- Side wall of a welded cover that shields a grapple's hydraulic cylinder from branches.
- Datum: the cylinder's rear pin, 20 mm thick. Sizes run along the rod / upward.
- The cover drops on from above with the pin in place, and its rear end rests on that pin.
- Barrel: 50 mm across, ending at 295.
- A folded top strip is welded on. Its underside is at height 105, its nose's inner face at 332, and its inside bend radius is 3 mm.
- Two M6 bolts in 12 mm sleeves cross under the barrel at 75 / -31 and 265 / -31, so that the cover can't lift.
- The cover stands between brackets 65 mm apart; its two walls' inner faces are 53 mm apart.
- Free space below the axis: 60 mm.
- Two per cover, 2,400 a year.

The space between the brackets decides the thickness. Two 3 mm walls outside a 53 mm gap make 59 mm, which leaves 3 mm a side for the cover to swing freely. The piece is a flat laser blank in S235, as it takes knocks and no working load.

A slot 21 mm wide, open at the bottom, drops over the pin. Its round end bears on the pin's top, with 0.5 mm free at each side, so the pin sets the cover's position at the rear.

The wall reaches 43 mm below the axis. That covers the barrel and leaves 8.7 mm of metal under the two 6.6 mm bolt holes. Toward the nose the lower edge rises to 18 mm below the axis. The two lower corners have 20 mm radii, so branches slide off. The top front corner has a 3 mm radius to fit inside the strip's bend. One shape serves both sides, and it is powder coated after welding.

The part in CadQuery (millimetres):

```python
"""Guard side."""

import cadquery as cq

PLAY = 0.5  # a side, where a stock tube or bar lies in a cut plate
BORE = 20
PIN = BORE - 0.03
RAM_TUBE = 50
GUARD_T = 3
GUARD_R = 3
GUARD_BACK, GUARD_FRONT, GUARD_TOP, GUARD_CHIN, GUARD_LOW = -32, 335, 108, -18, -43
BOLT_HOLE, BOLT_XS = 6.6, (75, 265)  # two M6 bolts under the barrel keep the guard on; without them it lifts off the fittings
SPACER = 12
BOLTS = [(x, -(RAM_TUBE + SPACER) / 2) for x in BOLT_XS]

front, top = GUARD_FRONT - GUARD_T, GUARD_TOP - GUARD_T
side = (
    cq.Workplane("XZ")
    .polyline([(GUARD_BACK, top), (GUARD_BACK, GUARD_LOW), (BOLT_XS[1] + 20, GUARD_LOW), (front, GUARD_CHIN), (front, top)])
    .close()
    .extrude(GUARD_T / 2, both=True)
)
side = side.edges("|Y").edges("<Z").fillet(20)
side = side.edges("|Y").edges(">Z").edges(">X").fillet(GUARD_R)

# it drops over the base pin
slot_width = PIN + 2 * PLAY
slot = (
    cq.Workplane("XZ")
    .center(0, GUARD_LOW - PLAY)
    .slot2D(-2 * GUARD_LOW + slot_width, slot_width, 90)
    .extrude(GUARD_T, both=True)
)
bolt_holes = cq.Workplane("XZ").pushPoints(BOLTS).circle(BOLT_HOLE / 2).extrude(GUARD_T, both=True)

result = side.cut(slot).cut(bolt_holes)
```
